A swivelling boom keeps the water hose clear of our cleaning robot. This part joins the boom to its post and lets it turn freely all round.

Heights are from the shoulder of the post, which is 42 mm in diameter. A 30 mm spindle rises from there; it will be cut to suit you, up to 100 mm. Two plain bushes run on it, each 33 mm outside and 20 mm long, with a lip 1.5 mm thick and 40 mm across. The boom is a 20 x 40 mm aluminium tube, 40 mm upright, with its centreline at 57.5 mm. A 15 mm bolt inside the boom, its axis at 47 mm, slides inward into the spindle to park it.

The hose loads the boom's tip, 945 mm out, with 30 N down or sideways. Sideways with the boom parked, that puts about 3 kN on the bolt. Outdoors and wet; 200 a year.

30 N at 945 mm is 28.4 N m of tilt, which the two bushes must carry as a pair. I make the hub 78 mm long with a bush pressed in at each end. Their middles are then 58 mm apart and each takes about 490 N. The length also covers the whole height of the boom, with 2 mm left above it for the weld.

Outside it is 42 mm, flush with the post, and the bore is 33 mm. That leaves a 4.5 mm wall. A 15.3 mm cross hole, 45.5 mm above the lower face, guides the parking bolt. At 3 kN it bears on the wall with about 44 MPa on average, and loads the upper bush with 1.8 kN, or 3 MPa.

I turn it from 6061 bar, which welds to the boom's tube. A mandrel through the cross hole lines up the boom for welding. Welding pulls the bore out of round, so it is bored to size afterwards, then powder-coated with the bore and the cross hole plugged, as a coat in the bore would pinch the bushes on the spindle.

CAD program (FreeCAD, mm):

```python
"""Boom hub. A mandrel through the parking bolt's hole lines the boom's floor up with it for welding.

The solid's z = 0 is the hub's lower face, a bush's lip (1.5 mm) above the post's shoulder; the boom runs out along +x.
"""

import FreeCAD as App
import Part
from FreeCAD import Vector

X = Vector(1, 0, 0)
Z = Vector(0, 0, 1)
LID_Z = 190
POST_D = 42
POST_H = 38
BUSH_D = 33
BUSH_LIP = 1.5
HUB_H = 78
BOOM_H = 40
BOOM_WALL = 2
BOOM_Z = LID_Z + POST_H + BUSH_LIP + HUB_H - 2 - BOOM_H / 2
LOCK_D = 15
LOCK_WAY_D = LOCK_D + 0.3
LOCK_Z = BOOM_Z - BOOM_H / 2 + BOOM_WALL + LOCK_D / 2


def tube(outside, inside, height, c=0.5):
    """A turned tube from its diameters, with a chamfer on each outside corner."""
    ro, ri = outside / 2, inside / 2
    # half section (r, z), anticlockwise
    points = [
        (ro - c, 0),
        (ro, c),
        (ro, height - c),
        (ro - c, height),
        (ri + c, height),
        (ri, height - c),
        (ri, c),
        (ri + c, 0),
    ]
    outline = Part.makePolygon([Vector(r, 0, z) for r, z in points + points[:1]])
    return Part.Face(outline).revolve(Vector(0, 0, 0), Z, 360)


HUB_LOW = LID_Z + POST_H + BUSH_LIP

hub = tube(POST_D, BUSH_D, HUB_H)
# The parking bolt's hole, through the wall on the boom's side only
lock_hole = Part.makeCylinder(LOCK_WAY_D / 2, POST_D / 2, Vector(POST_D / 4, 0, LOCK_Z - HUB_LOW), X)
hub = hub.cut(lock_hole)

result = hub
Part.show(result)
```
